- Side wall of a machine's electrical box, with the opening that its door closes.
- Datum: middle of the lower edge.
- The box around it is folded from 1.2 sheet, 820 long and 440 high outside, with an outer bend radius of 2.4 at both upper corners. A floor joins the lower edge.
- Door: 760 x 400, its middle 222 up. Round its rim runs a foam strip 10 wide that presses on this wall, its centre 7.5 in from the door's edge.
- The door hangs on the opening's lower edge by two hooks, 355 either side of the middle; about 4 kg.
- A wired backplate, 640 x 360, goes in through the opening in one piece.
- Splashes from outside.
- 200 a year.

The opening has to be large enough for the backplate and small enough for the seal. At 730 x 370 the backplate passes with 10 mm of height to spare, and the door laps the wall by 15 all round. The 10 mm foam lies on that lap with 2.5 mm to spare on each side.

What remains is a frame: 45 wide at the ends, 37 at the bottom and 33 at the top. The bottom strip carries the door, about 20 N on each hook. The floor joined to its lower edge keeps it straight, and the hooks' middles lie 10 mm inside the opening's ends.

The wall is cut by laser in one piece from 1.2 mm DC01, the same sheet as the box, so both take the same weld. The upper corners are rounded by 2.4 to follow the box's bends. Edges are broken by 0.3, as fitters reach through here.

The model, in OpenSCAD:

```openscad
// Box face.

$fn = 96;

SHEET = 1.2;  // sheet of the box and the covers
EDGE_BREAK = 0.3;  // on cut edges that a hand meets
CAB_D = 820;
CAB_H = 440;
DOOR_W = 760;
DOOR_H = 400;
DOOR_Z = 222;
DOOR_LAP = 15;

CORNER_R = 2 * SHEET;  // top corners of the face
WINDOW_R = 1;  // corners of the door opening
eps = 0.01;

// Outline of the face, drawn in by inset on all sides
module outline(inset = 0) {
    hull() {
        for (x = [-1, 1])
            translate([x * (CAB_D / 2 - CORNER_R), CAB_H - CORNER_R])
                circle(r = CORNER_R - inset);
        translate([-CAB_D / 2 + inset, inset])
            square([CAB_D - 2 * inset, CORNER_R]);
    }
}

// Sheet with both rims of its outer edge chamfered
module blank(edge) {
    hull() {
        linear_extrude(SHEET) outline(edge);
        translate([0, 0, edge])
            linear_extrude(SHEET - 2 * edge) outline();
    }
}

// Door opening with corner radius r1 at the bottom and r2 at the top;
// its sides lean with the corners
module opening(h, r1, r2) {
    x = DOOR_W / 2 - DOOR_LAP - WINDOW_R;
    y = DOOR_H / 2 - DOOR_LAP - WINDOW_R;
    hull()
        for (sx = [-1, 1], sy = [-1, 1])
            translate([sx * x, DOOR_Z + sy * y, 0])
                cylinder(h = h, r1 = r1, r2 = r2);
}

// Chamfer of the door opening at the bottom of the sheet
module opening_chamfer(edge) {
    translate([0, 0, -eps])
        opening(edge + eps, WINDOW_R + edge + eps, WINDOW_R);
}

module box_face(edge = EDGE_BREAK) {
    difference() {
        blank(edge);
        opening(SHEET, WINDOW_R, WINDOW_R);
        opening_chamfer(edge);
        translate([0, 0, SHEET])
            mirror([0, 0, 1])
                opening_chamfer(edge);
    }
}

box_face();
```
